A truck's steered wheel unit hangs in a slewing ring, which needs a flat seat over a welded deck that isn't flat. Design that seat.

Datum: steering axis; x forward, y to the battery side, mm.
- Ring: outside 270, fixed by eight M10 on a 240 circle, first at 22.5°, and two 8 mm dowels at ±90°. The turning neck is 196 across.
- Deck: three M12 on a 300 circle at 40°, 160° and 280°, with spherical washers 24 across.
- Four M10 pillars, 25.4 across with 15.95 spigots 4 long, set the steering pinions to the ring: (165, ±52), (−68, −159), (−147, −92).

Room: x −171 to 190, y −195 to 148; hood hooks stand beyond x = 143 at y = ±95 to ±125.

The wheel pushes up with 6 kN, and braking adds 0.74 kN m. 400 a year.

Three points always define a plane, so a plate on the three spherical washers can't be bent by the deck. It has to be stiff in itself: 19.05 mm S355, laser-cut, drilled, tapped and reamed.

The seats for ring and pillars are faced in one set-up, down to 18.2 mm. They then lie in one plane, and the pinions keep their distance and angle to the gear. The ring's seat is 274 mm across for a 270 mm ring. Each pillar gets a 28 mm face and a 16 mm hole, 4.5 deep, for its spigot. Three 6.6 mm holes hold the plate down while it is faced.

The 204 mm bore leaves 4 mm round the turning neck.

The worst deck bolt takes about 2 kN from the wheel and 3.3 from braking, 30 mm outside the ring's bolts. Over 100 mm of plate that is 29 MPa, so it hardly bends.

The outline follows the bolts and pillars and steps in where the hood hooks stand.

CAD program (build123d, mm):

```python
"""Drive plate. The slewing ring's faced seat. It lies on three spherical washers, so the welded deck can't bend it, and it sets the pillars to the ring.

Here the steering axis stands at x = 215, y = 0, and the plate's underside lies at z = 0."""

from math import cos, radians, sin
from build123d import *

SIDES = (-1, 1)
UP = (0, 0, 1)
DOWN = (0, 0, -1)
ON_BASE = (Align.CENTER, Align.CENTER, Align.MIN)
T19 = 19.05
CLEAR = {3: 3.4, 4: 4.5, 5: 5.5, 6: 6.6, 8: 9, 10: 11, 12: 13.5, 16: 17.5}
STEER_X = 215
RING_D = 270
RING_SPLIT = 200
RING_BOLTS = 240
DRIVE_BOLTS = 300
DRIVE_BOLT_ANGLE = 40
FACED_T, RING_FACE, PILLAR_FACE = 18.2, RING_D + 4, 28  # what is left of the drive plate at its faced seats, and their diameters
HOLD_DOWNS = [(150, 0), (-126, 78), (-96, -114)]  # the drive plate is screwed down here while it is faced
RING_WAY = RING_SPLIT + 4
MODULE = 3
GEAR_TEETH = 80
PINION_TEETH = 18
GEAR_CENTRES = MODULE * (GEAR_TEETH + PINION_TEETH) / 2
PILLAR_AT = (18, 52)
PINION_ANGLES = (229.5, 0)
PILLAR_HOLE = 16
PILLAR_SEAT = 4.5
DOWEL_HOLE = 7.98


def holes(points, way, d, depth):
    """Plain holes, drilled from the points along way."""
    with Locations(*[Plane(p, z_dir=way) for p in points]):
        Cylinder(d / 2, depth, align=ON_BASE, mode=Mode.SUBTRACT)


def circles(points, d):
    """Holes in the open sketch."""
    with Locations(*points):
        Circle(d / 2, mode=Mode.SUBTRACT)


def outline(*corners):
    """A closed outline as a sketch of its own; a corner (x, y, r) is rounded."""
    with BuildSketch() as sketch:
        with BuildLine():
            Polyline(*[c[:2] for c in corners], close=True)
        make_face()
        for x, y, r in (c for c in corners if len(c) > 2):
            fillet(sketch.vertices().sort_by_distance((x, y, 0))[0], r)
    return sketch.sketch


def ring_of(count, d, start=0, at=(0, 0)):
    return [(at[0] + d / 2 * cos(radians(start + 360 * k / count)), at[1] + d / 2 * sin(radians(start + 360 * k / count))) for k in range(count)]


def spot(place, *point):
    return (place * Pos(*point)).position


def pinion_place(angle, z):
    """Above a pinion of the steering gear, with X pointing away from the steering axis."""
    return Pos(STEER_X, 0, z) * Rot(0, 0, angle) * Pos(GEAR_CENTRES, 0, 0)


def plan_of(places):
    return [(p.X, p.Y) for p in places]


PILLAR_POINTS = plan_of(spot(pinion_place(a, 0), PILLAR_AT[0], s * PILLAR_AT[1]) for a in PINION_ANGLES for s in SIDES)
RING_POINTS = ring_of(8, RING_BOLTS, 22.5, (STEER_X, 0))
RING_DOWELS = ring_of(2, RING_BOLTS, 90, (STEER_X, 0))
DRIVE_POINTS = ring_of(3, DRIVE_BOLTS, DRIVE_BOLT_ANGLE, (STEER_X, 0))


def drive_plate_blank():
    plan = Pos(STEER_X, 0) * outline((181, -68, 12), (181, 68, 12), (134, 86, 10), (134, 114, 15), (60, 141, 40), (-58, 141, 40), (-163, 68, 15), (-163, -100, 15), (-73, -179, 15),
                                     (40, -168, 15), (120, -92, 30))
    with BuildPart() as part:
        with BuildSketch():
            add(plan)
            circles([(STEER_X, 0)], RING_WAY)
            circles(DRIVE_POINTS, CLEAR[12])
            circles([(STEER_X + x, y) for x, y in HOLD_DOWNS], CLEAR[6])
            circles(RING_POINTS + PILLAR_POINTS, 10)
            circles(RING_DOWELS, DOWEL_HOLE)
        extrude(amount=T19)
    return part.part


def on_top(points, z):
    return [(x, y, z) for x, y in points]


blank = drive_plate_blank()
with BuildPart() as part:
    add(blank)
    holes([(STEER_X, 0, FACED_T)], UP, RING_FACE, T19)
    holes(on_top(PILLAR_POINTS, FACED_T), UP, PILLAR_FACE, T19)
    holes(on_top(PILLAR_POINTS, FACED_T), DOWN, PILLAR_HOLE, PILLAR_SEAT)

result = part.part
```
